- Clamps a rolling diaphragm to the underside of an air spring's piston, and stops the piston after 16 mm of lift.
- Datum: the piston's underside, z = 0, piston down. A spigot of 47.8 mm diameter reaches to z = −2, and a 3 mm dowel, 20.5 mm off the axis, stands 3.5 mm out of it.
- The diaphragm is 1 mm thick under the piston. Where it climbs the piston's side it measures 72.5 mm across at z = 6.
- From below comes a hollow bolt with a 33.9 mm neck, an O-ring to be sealed in a 34 mm bore, and a 40 mm collar.
- Stop: a fixed ring of 86 mm bore and about 104 mm outside diameter, its face at z = 22. Air must still reach the diaphragm when the stop is met.
- The housing's bore is 100 mm; the piston rocks by 1.75° about z = 32.
- Load at the stop: 5,650 mm² × 0.7 MPa = 3.95 kN.
- Made for 100 tables a year, four in each.

Stroke fixes the height. The fixed ring is at z = 22, so for 16 mm of lift the rim must stand at z = 6. With an 8 mm floor under the diaphragm, the cup is 15 mm high.

Its outside is 94 mm. That overlaps the 86 mm ring enough to stop on, and leaves 3 mm to the housing, of which rocking uses about 1.3 mm. The 73 mm inside clears the diaphragm, and a 5 mm radius in the corner follows its bend.

At the stop the rim is held and, at worst, the bolt's collar pushes up with the whole load: 3.95 kN × 25 mm on a ring section 126 mm long and 7 mm thick gives about 96 MPa. 6061-T6 takes that, and turns well.

Four notches, 10 mm wide and 2 mm deep, cross the rim. Without them it would shut off the air under the fold.

A 48 mm recess, 1 mm deep, centres the cup on the spigot. The dowel's hole keeps it from twisting the diaphragm while the bolt is tightened. The 34 mm bore has a tapered lead for the O-ring.

CAD program (CadQuery, mm):

```python
"""Limit cup. Clamps the diaphragm to the piston; its rim meets the fixed ring at the end of the stroke. Its origin is the middle of its own underside, 9 mm below the piston's."""

from math import radians, tan
import cadquery as cq

FLANGE_T = 12
FLANGE_Z = 523
REGISTER_H = 3
STROKE = 16
ROOF_Z = FLANGE_Z + FLANGE_T
ROOF_EDGE_R = 1.5
DIAPHRAGM_T = 1
PISTON_Z = 510
PISTON_EDGE_R = 4
PISTON_SPIGOT = 48
PISTON_SPIGOT_H = 2
DOWEL_X = 20.5
DOWEL_SLIP_D = 3.2
DOWEL_SLIP_L = 4
CUP_D, CUP_BORE, CUP_FLOOR, CUP_HOLE, CUP_CHAMFER = 94, 73, 8, 34, 2
CUP_Z = PISTON_Z - DIAPHRAGM_T - CUP_FLOOR
CUP_H = ROOF_Z - REGISTER_H - STROKE - CUP_Z
CUP_NOTCH_W, CUP_NOTCH_H = 10, 2  # air passes here at the upper stop
SEAL_LEAD = 0.4
SEAL_LEAD_ANGLE = 20
EDGE = 0.5


def drilled(d, depth):
    """A blind hole with the drill's point, down from the origin."""
    tip = d / 2 / tan(radians(59))
    return (
        cq.Workplane("XZ")
        .polyline([(0, 0), (d / 2, 0), (d / 2, -depth), (0, -depth - tip)])
        .close()
        .revolve(360, (0, 0, 0), (0, 1, 0))
    )


def seal_lead(d):
    """Leads an O-ring into a bore, up from the origin."""
    return cq.Workplane(
        obj=cq.Solid.makeCone(d / 2 + SEAL_LEAD, d / 2, SEAL_LEAD / tan(radians(SEAL_LEAD_ANGLE)))
    )


spigot_z = CUP_FLOOR + DIAPHRAGM_T - PISTON_SPIGOT_H
spigot = cq.Workplane("XY", origin=(0, 0, spigot_z)).circle(PISTON_SPIGOT / 2).extrude(PISTON_SPIGOT_H)
notch = cq.Workplane("XY", origin=(0, 0, CUP_H - CUP_NOTCH_H)).box(
    2 * CUP_D, CUP_NOTCH_W, CUP_NOTCH_H, centered=(True, True, False)
)

cup = (
    cq.Workplane("XY")
    .circle(CUP_D / 2)
    .extrude(CUP_H)
    .faces("<Z")
    .edges()
    .chamfer(CUP_CHAMFER)
    .cut(cq.Workplane("XY", origin=(0, 0, CUP_FLOOR)).circle(CUP_BORE / 2).extrude(CUP_H))
)
cup = cup.edges(cq.selectors.NearestToPointSelector((0, 0, CUP_FLOOR))).fillet(PISTON_EDGE_R + DIAPHRAGM_T)
cup = cup.faces(">Z").edges(cq.selectors.RadiusNthSelector(0)).fillet(ROOF_EDGE_R)
cup = cup.faces(">Z").edges(cq.selectors.RadiusNthSelector(-1)).chamfer(EDGE)
cup = (
    cup.cut(spigot)
    .cut(drilled(DOWEL_SLIP_D, DOWEL_SLIP_L).translate((DOWEL_X, 0, spigot_z)))
    .cut(notch)
    .cut(notch.rotate((0, 0, 0), (0, 0, 1), 90))
    .cut(cq.Workplane("XY").circle(CUP_HOLE / 2).extrude(CUP_H))
    .cut(seal_lead(CUP_HOLE))
)

result = cup
```
